The hand of a desktop robot arm is built on this piece: a servo sits on it shaft down, and two jaws swing beneath. From the middle of the servo's 22.8 x 12.2 mm case, with x forward, the jaws pivot on M3 screws at (30.8, ±9). A frame clamps the servo's ears from above with M3 screws at (±16, ±8.7). Two upright wrist pieces, 3 mm thick with outer faces at y = ±12.4, each stand in it with a 6 mm long tab centred at x = 8. Forearms 8 mm wide swing just outside, at y = ±12.6, about a pivot at x = -1 that is 3.3 mm above the top face. The gear drive pushes one jaw pivot with up to 13 N. The hand lifts 20 g; plan for 2,000 a year.

All these parts meet on two parallel faces, so one flat plate locates them together and the laser fixes their spacing in a single cut. It is 3 mm acrylic, 55 mm long.

Towards the rear the plate is 24.2 mm wide, which keeps it inside the forearms. That is too narrow to enclose the wrist tabs' slots, which reach y = 12.75 at their relieved corners. So between x = 2.5 and 13.5 two ears widen it to 29.6 mm and close the slots with over 2 mm of sheet. They begin ahead of the forearms' rounded ends, which at this height reach only x = 1.3.

In front it is 27 mm wide and ends at 35.5, leaving about 3 mm round each jaw pivot. Those holes are 3.2 mm, because the pivot screws turn with the jaws. The four clamp holes are 2.6 mm and take formed threads. Two spare 3.2 mm holes lie between servo and jaw pivots. The jaws' gear teeth pass just beneath them, so nothing fitted there may stand out below the plate.

CAD program (CadQuery, mm):

```python
"""Gripper plate."""

import math
import cadquery as cq

T = 3  # extruded acrylic sheet, within 0.15
RUN_HOLE = 3.2  # an M3 screw passes or turns in it
TIGHT_HOLE = 2.6  # an M3 screw forms its thread in it
PLAY = 0.2  # along a tab in its slot, and on each face of a pivot, where the screw sets it
SHEET_PLAY = 0.3  # over the thickness of a tab
RELIEF = 0.4  # radius in the corners of a tab slot
SERVO_L, SERVO_W = 22.8, 12.2
SERVO_MID = 5.3  # from the output to the middle of the case
EAR_T = 2.5
WINDOW_L, WINDOW_W = SERVO_L + 0.5, SERVO_W + 0.5
HORN_TOP = 15
TURRET_W = 53
HORN_Y = TURRET_W / 2 + EAR_T - HORN_TOP
Y_UPPER_R = -HORN_Y
Y_FORE_R = Y_UPPER_R - PLAY - T  # right-hand face of the right forearm, from the middle of the arm's base
Y_FORE_L = HORN_Y - T  # right-hand face of the left forearm, from the same middle
GRIP_Y = (Y_FORE_R + T + Y_FORE_L) / 2
GRIP_HALF = Y_FORE_L - GRIP_Y - PLAY  # to the outer face of a wrist piece
PALM_HALF = GRIP_HALF - SHEET_PLAY  # the plate, and the frame that clamps the servo, stay behind that face
PALM_BACK, PALM_FRONT, PALM_FRONT_W = -19.5, 35.5, 27
PALM_EARS = (2.5, 13.5, 2.4)  # round the tabs of the wrist pieces: from, to, and how far they stand out
CHEEK_TAB = 6
CHEEK_TAB_X = 8
CLAMP_SCREW = (16, 8.7)
PALM_HOLES = (23, 4.5)
DRIVE_MODULE, PINION_TEETH, SECTOR_TEETH = 3, 8, 10
JAW_MODULE, JAW_TEETH = 2, 9
JAW_Y = JAW_MODULE * JAW_TEETH / 2
DRIVE_CENTRES = DRIVE_MODULE * (PINION_TEETH + SECTOR_TEETH) / 2
MESH_ANGLE = math.degrees(math.asin(JAW_Y / DRIVE_CENTRES))
JAW_X = SERVO_MID + DRIVE_CENTRES * math.cos(math.radians(MESH_ANGLE))


def tab_slot(length, width):
    """The slot for a tab of that section, with its corners relieved."""
    length, width = (size + (SHEET_PLAY if size == T else PLAY) for size in (length, width))
    return (
        cq.Sketch()
        .rect(length, width)
        .rarray(length - RELIEF, width - RELIEF, 2, 2)
        .circle(RELIEF)
        .reset()
        .clean()
    )


slot, (ear_from, ear_to, ear) = tab_slot(CHEEK_TAB, T), PALM_EARS
side = [(PALM_BACK, PALM_HALF), (ear_from, PALM_HALF), (ear_from, GRIP_HALF + ear), (ear_to, GRIP_HALF + ear), (ear_to + T, PALM_FRONT_W / 2), (PALM_FRONT, PALM_FRONT_W / 2)]
slot_y = GRIP_HALF - T / 2
plate = (
    cq.Workplane("XY")
    .polyline([(x, -y) for x, y in side] + side[::-1])
    .close()
    .extrude(T)
    .edges("|Z")
    .fillet(1)
    .faces(">Z")
    .workplane(origin=(0, 0, T))
    .rect(WINDOW_L, WINDOW_W)
    .cutThruAll()
    .pushPoints([(CHEEK_TAB_X, -slot_y), (CHEEK_TAB_X, slot_y)])
    .placeSketch(slot)
    .cutThruAll()
    .rarray(2 * CLAMP_SCREW[0], 2 * CLAMP_SCREW[1], 2, 2)
    .circle(TIGHT_HOLE / 2)
    .cutThruAll()
    .pushPoints([(x, s * y) for x, y in ((JAW_X, JAW_Y), PALM_HOLES) for s in (-1, 1)])
    .circle(RUN_HOLE / 2)
    .cutThruAll()
)

result = plate
```
